This piece ties together the top of a fork carriage that climbs a mast. Sizes are forward from the front of the carriage's upright face plate, and sideways from the centreline.

- Face plate: 340 to each side.
- Four fork ribs end level beneath the piece, 60 deep, at 166 to 186 and 314 to 334 on each side. Two roller plates stand at 274 to 289.
- Each fork's load pulls its ribs' tops rearwards with 10 kN in all; the roller plates hold against it.
- Lift chains, cables and their sheaves pass at 106 to 160 each side, and come to 31 from the face plate.
- The mast's top plate passes 65 in front.
- Hands can reach the edges.
- Height available: 15 mm.

300 carriages a year, one piece each. All neighbours are S355 steel.

The ribs don't line up with the roller plates, so the piece has to carry the forks' pull sideways from one to the other. A flat plate lying level is strongest in that direction.

At the ends it is 60 mm deep, over the full length of the ribs and 5 mm short of the mast's top plate. An inner rib's 5 kN acts 105 mm from the roller plate: 0.53 kN m over 7,200 mm³, or 74 MPa at most in the ends, even without help from the face plate.

Between the inner ribs the depth drops to 26 mm, which leaves 5 mm to the sheaves. The recess starts at 164, just inside the ribs.

The recess is the weakest place. The roller plates hardly keep the piece from turning, so whatever the outer ribs, 42 mm beyond them, don't balance runs through it: 5 kN over 105 less 42 mm is 0.315 kN m, over 1,350 mm³. That is 233 MPa without help from the face plate, and S355 yields at 355.

It is laser-cut from 12 mm S355 and welded. Its edges are broken by 0.3 mm and the outer corners rounded, for the hands.

The model, in build123d:

```python
"""Carriage bar. The face plate's front lies at y = 440, forward is -y, and the underside lies on z = 0."""

import math
from build123d import *

EDGE_BREAK = 0.3  # on cut edges that a hand meets; pieces too large to tumble are dressed with a flap disc before they are welded or coated
FORK_X = 250  # 680 over the forks, for open pallets 1,000 wide or more; an 800 wide EUR pallet does not go on
RAM_Y = 345
SHEAVE_PCD = 110
CHAIN_REAR = RAM_Y + SHEAVE_PCD / 2
FORK_FACE = 450
FACE_T = 10
FACE_Y = FORK_FACE - FACE_T
FORK_W = 180
FORK_T = 6
RIB_FRONT = 380
BAR_T = 12
ADD = Mode.ADD


def sin(angle):
    return math.sin(math.radians(angle))


def cos(angle):
    return math.cos(math.radians(angle))


def both_sides(half):
    """A whole outline from its right half."""
    return [*half, *[(-p[0], *p[1:]) for p in reversed(half)]]


def outline(corners, mode=ADD):
    """Sketches a closed outline through (x, y) or (x, y, radius) corners."""
    points, edges, ends = [Vector(*c[:2]) for c in corners], [], []
    for k, corner in enumerate(corners):
        point, r = points[k], corner[2] if len(corner) > 2 else 0
        back, ahead = (points[k - 1] - point).normalized(), (points[(k + 1) % len(points)] - point).normalized()
        half = back.get_angle(ahead) / 2
        ends.append([point + way * (r * cos(half) / sin(half)) for way in (back, ahead)])
        if r:
            edges.append(Edge.make_three_point_arc(ends[k][0], point + (back + ahead).normalized() * (r / sin(half) - r), ends[k][1]))
    edges += [Edge.make_line(a[1], b[0]) for a, b in zip(ends, ends[1:] + ends[:1]) if (a[1] - b[0]).length > 1e-6]
    face = Face(Wire(edges))
    add(face if face.normal_at().Z > 0 else -face, mode=mode)


RIB_X = FORK_W / 2 - FORK_T  # a rib's outer face from the fork's middle


def carriage_bar_blank():
    outer, inner = FORK_X + RIB_X + 4, FORK_X - RIB_X - 2
    with BuildPart() as bar:
        with BuildSketch():
            outline(both_sides([(inner, CHAIN_REAR + 14, 6), (inner, RIB_FRONT, 4), (outer, RIB_FRONT, 8), (outer, FACE_Y)]))
        extrude(amount=BAR_T)
    return bar.part


blank = carriage_bar_blank()
least_hole = 32

with BuildPart() as plate:
    add(blank)
    chamfer([e for face in plate.faces().filter_by(Plane.XY) for wire in face.wires() if wire.length > 3 * least_hole for e in wire.edges()], EDGE_BREAK)

result = plate.part
```
